A bushing leads one 10 kV phase through the steel cover of an oil-filled transformer. There is oil below the cover and outdoor air, with dust and damp, above it.

Datum: the cover's upper face, on the hole's axis.

- Cover 8 mm thick, hole 74 mm.
- Flat rubber gasket on the cover, 3 mm thick when squeezed, 68 mm bore, 108 mm outside.
- Four M10 studs on a 123 mm circle draw down two clamp plates, whose inner edge is 84 mm across.
- The conductor is an M12 brass rod with a head 24 mm across at its lower end. A nut at the top pulls it tight over a flat seal of 46 mm outside diameter.
- 12 kV class, 75 kV impulse; creepage in air at least 240 mm.
- Oil at up to 100 °C; no leaks for decades.
- 600 a year.

Oil on one side and wet dust on the other call for a material that neither soaks nor tracks: glazed porcelain. It is turned before firing, so every feature is round about one axis. The foot and the top are ground afterwards, where stem head and seal bear.

- A 70 mm spigot enters the 74 mm hole and centres the gasket.
- The flange is 110 mm across and 23 mm thick. It clears the studs by 1.5 mm, and the clamps press on its rim, outside the 80 mm root of the body.
- Three sheds of 140 mm diameter stretch the surface path to about 370 mm, half as much again as asked.
- The bore is 26 mm, but narrows to 14 mm at the foot. That centres the rod and leaves its 24 mm head a seat 5 mm wide.

The foot ends 70 mm below the cover's upper face, so the live head stands well down in the oil.

CAD program (build123d, mm):

```python
"""HV bushing. Three sheds, 370 of creepage."""

from build123d import *

def grid(first, second):
    return [(a, b) for a in first for b in second]


GASKET = 3
HV_STEM = (-70, 292)
HV_BUSHING = 232


def turned(profile):
    """Revolves (diameter, z) points about z."""
    with BuildSketch(Plane.XZ) as sketch:
        Polygon(*[(d / 2, z) for d, z in profile], align=None)
    revolve(sketch.sketch, Axis.Z)


with BuildPart() as p:
    sheds = [spot for z in (85, 135, 185) for spot in ((76, z), (136, z - 6), (140, z - 2), (136, z + 3), (76, z + 22))]
    turned([(26, -45), (14, -55), *grid((14, 56), HV_STEM[:1]), (70, -20), (70, GASKET), (110, GASKET), (110, 26), (80, 26), *sheds, *grid((64, 26), [HV_BUSHING - GASKET])])

result = p.part
```
